- Lets a fitter set how much body weight closes the brake of a prosthetic knee, by squeezing a coil spring.
- Datum: the mouth of its hole in an aluminium block. The hole is tapped M10 x 0.5 for 5.25 mm, then 9.5 mm wide up to a step at 6 mm, where it narrows to 8.8 mm.
- The spring sits mostly in the narrow part: 8.5 mm outside, 5.1 mm inside, 72 N/mm. As delivered, its lower end is 4.5 mm above the mouth, pressing with 115 N.
- The fitter may raise that end by 1.5 mm, to about 225 N, and never further.
- Closing the brake adds some 30 N.
- Nothing may stand out of the mouth as delivered, because the shin frame passes within 1 mm of it as the knee bends.
- Turned from below with a hexagon key. Damp. 2,000 a year.

With 4.5 mm between mouth and spring, I make the screw 4 mm long, so it starts 0.5 mm inside. Stainless 303 turns well and stands the damp.

The thread covers the lower 2.5 mm, chamfered at both ends. At 255 N its shear area of about 37 mm² sees 7 MPa. Above it a plain nose, 9.35 mm across and 1.5 mm long, passes the 9.5 mm part and lands on the step after exactly three turns. The screw is its own limit, and the spring keeps its remaining stroke. Each turn changes the force by 36 N.

The 5 mm hexagon is 2.3 mm deep in a hole of 3 mm, which leaves a 1 mm web on top. The spring's 5.1 mm inside diameter puts its coil on the solid ring round the socket, so the web is not loaded. The spring's thrust also keeps the screw from turning.

The model, in FreeCAD:

```python
"""Load screw. Origin in the middle of its lower end, 0.5 mm inside the mouth as delivered; z points up, toward the spring."""

import math

import FreeCAD as App
import Part
from FreeCAD import Vector

LOAD_D = 10
LOAD_PITCH = 0.5
LOAD_LENGTH = 4
LOAD_NOSE = (9.35, 3 * LOAD_PITCH)  # screwed home, its nose lands on a step in the brake body and the spring keeps its stroke
LOAD_KEY, LOAD_SOCKET = 5, (2.3, 3)  # socket: depth of the hexagon and of its hole

lead = (LOAD_D - LOAD_NOSE[0]) / 2
shoulder = LOAD_LENGTH - LOAD_NOSE[1]
profile = Part.makePolygon([
    Vector(0, 0, 0),
    Vector(LOAD_NOSE[0] / 2, 0, 0),
    Vector(LOAD_D / 2, 0, lead),
    Vector(LOAD_D / 2, 0, shoulder - lead),
    Vector(LOAD_NOSE[0] / 2, 0, shoulder),
    Vector(LOAD_NOSE[0] / 2, 0, LOAD_LENGTH),
    Vector(0, 0, LOAD_LENGTH),
    Vector(0, 0, 0),
])
screw = Part.Face(profile).revolve(Vector(0, 0, 0), Vector(0, 0, 1), 360)
screw = screw.cut(Part.makeCylinder(LOAD_KEY / 2, LOAD_SOCKET[1]))

corner = LOAD_KEY / 2 / math.cos(math.pi / 6)
points = [Vector(corner * math.cos(i * math.pi / 3), corner * math.sin(i * math.pi / 3), 0) for i in range(6)]
hexagon = Part.Face(Part.makePolygon(points + points[:1]))
screw = screw.cut(hexagon.extrude(Vector(0, 0, LOAD_SOCKET[0])))

result = screw.removeSplitter()
Part.show(result)
```
